A safety switch on a robot's carriage must know whether the carriage is clear of the mould. Design the target that it sees along the beam.

Datum: the beam's top face, on the switch's line, where the safe zone begins. The switch's sensing point travels to x 976 and must stay on at least 20 mm beyond. It is inductive, 10 mm wide, with a range of 4 mm, and its face passes 31 mm above the beam. Carriage speed is 2 m/s.

Room is tight sideways: guide blocks pass at y -5.5, and a toothed belt's edge is at y 10.5, with its teeth 6 mm above the beam. The beam has M4 threads at y 6, x 27.5, 342.5, 657.5 and 972.5.

If the target is lost, the switch must read "not clear". 500 a year.

The switch has to see metal over the whole safe stretch, so the target is one continuous strip, 1,000 mm long. It ends 24 mm past the sensing point's travel. If it comes off, the switch goes off, which is the safe reading.

An angle bent from 2 mm sheet fits the narrow lane. Its upright leg is 29.5 mm high and leaves 1.5 mm to the switch. I keep that gap well inside the 4 mm range because the switch sees only a 2 mm edge. The leg's outer face is at y -3.5, 2 mm from the passing blocks. The foot is 14 mm wide and ends at the belt's edge, lower than its teeth.

Four 4.5 mm holes take the screws. The bend keeps so long a strip straight between them. Galvanised sheet is magnetic, needs no paint on the sensing edge, and is cut by laser and bent once.

CAD program (OpenSCAD, mm):

```openscad
// Zone dog. The origin is the middle of its length, on the leg's outer face and the beam's top: x 500, y -3.5 from the brief's datum.

$fn = 96;
eps = 0.01;

M4_CLEARANCE = 4.5;
SHEET = 2;
DOG_L = 1000;
DOG_W = 14;
DOG_H = 29.5;
DOG_HOLES = [for (k = [0:3]) [315 * (k - 1.5), 9.5]];


// Points on an arc about c, from angle a to angle b.
function arc(c, r, a, b) =
    let (n = ceil($fn / 4))
    [for (i = [0:n]) c + r * [cos(a + (b - a) * i / n), sin(a + (b - a) * i / n)]];


// Plain holes down from points on an upward face.
module holes(points, z, d, depth) {
    for (p = points)
        translate([p[0], p[1], z - depth - eps])
            cylinder(d = d, h = depth + 2 * eps);
}


// The section of a bent sheet: a leg up and a flange out, with the bend's inner radius equal to t.
module bent(w, h, t) {
    bend = [2 * t, 2 * t];
    polygon(concat(
        [[0, h]],
        arc(bend, 2 * t, 180, 270),
        [[w, 0], [w, t]],
        arc(bend, t, 270, 180),
        [[t, h]]
    ));
}


module dog() {
    difference() {
        rotate([90, 0, 90])
            linear_extrude(height = DOG_L, center = true)
                bent(DOG_W, DOG_H, SHEET);
        holes(DOG_HOLES, SHEET, M4_CLEARANCE, SHEET);
    }
}

dog();
```
